At the tail of a tunnelling machine two arms end in flat steel caps, and a cross beam behind them carries the front of a following belt. This part joins each arm to the beam's end.

Measure back from the cap's rear face and down from the arm's top.

- The cap is 80 wide and 160 high.
- The beam's end is 60 high, level with the arm's top, and its rear face is 84 back. It is 100 wide and butts against this part's inner side, so it laps cap and arm by 16.
- A 10 mm flange runs over arm and joint, and needs a flat seat.
- A cable hole in the cap has its upper edge 90 down; leave it open.
- The belt hangs 3 kN on the middle of the beam, 122 back.

We need 60 a year, for a wet and dusty place.

The load is small: 1.5 kN at 122 mm is 183 Nm. What matters is a joint that welds easily on every side. I cut a solid block from 80 mm S355 plate, as wide as the arm. A box of thin plates would save weight but take several pieces and many short welds, and the block is only 3.6 kg.

It is 84 mm long, to end flush with the beam's rear face. Its depth is 60 mm there, like the beam, and grows to 78 mm at the cap, which stays 12 mm above the cable hole. At the cap the stress is about 2 MPa. The top is straight for the flange. At this thickness the outline is flame-cut, and no face needs machining.

The block's sides are flush with the cap's, and its rear face with the beam's, so with square edges these upright seams would have no corner for a fillet. Its four upright edges therefore have 5 mm bevels at 45°, ground on after cutting, for the welds to fill. The outer one at the rear takes no weld, but with it one block fits either arm. The inner seam at the cap is welded and ground flush first, as the beam's end covers it. So thick a block chills the weld, and must be preheated to about 120 °C against cracks.

CAD program (build123d, mm):

```python
"""Arm nose. x runs forward from the beam's rear face to the cap, y up from the arm's top, z across the arm."""

from build123d import *

CAP_T = 8
ARM = (160, 80, 6)
ARM_Y = (-2935, -2100)
HEAD_Y = -3027
HEAD_BEAM = (100, 60, 6)
BEVEL = 5  # at 45 degrees, for the upright welds to cap and beam


def outline(*points):
    Polygon(*points, align=None)


def holes(d, *centres):
    with Locations(*centres):
        Circle(d / 2, mode=Mode.SUBTRACT)


def profiled(points, thickness, d=0, centres=()):
    """A plate with a straight-sided outline, with holes of one size."""
    with BuildPart() as plate:
        with BuildSketch():
            outline(*points)
            if centres:
                holes(d, *centres)
        extrude(amount=thickness)
    return plate.part


length = ARM_Y[0] - CAP_T - HEAD_Y

with BuildPart() as arm_nose:
    add(profiled([(0, 0), (0, -HEAD_BEAM[1]), (length, -HEAD_BEAM[1] - 18), (length, 0)], ARM[1]))
    chamfer(arm_nose.edges().filter_by(Axis.Y), BEVEL)  # all four, so that it fits either arm

result = arm_nose.part
```
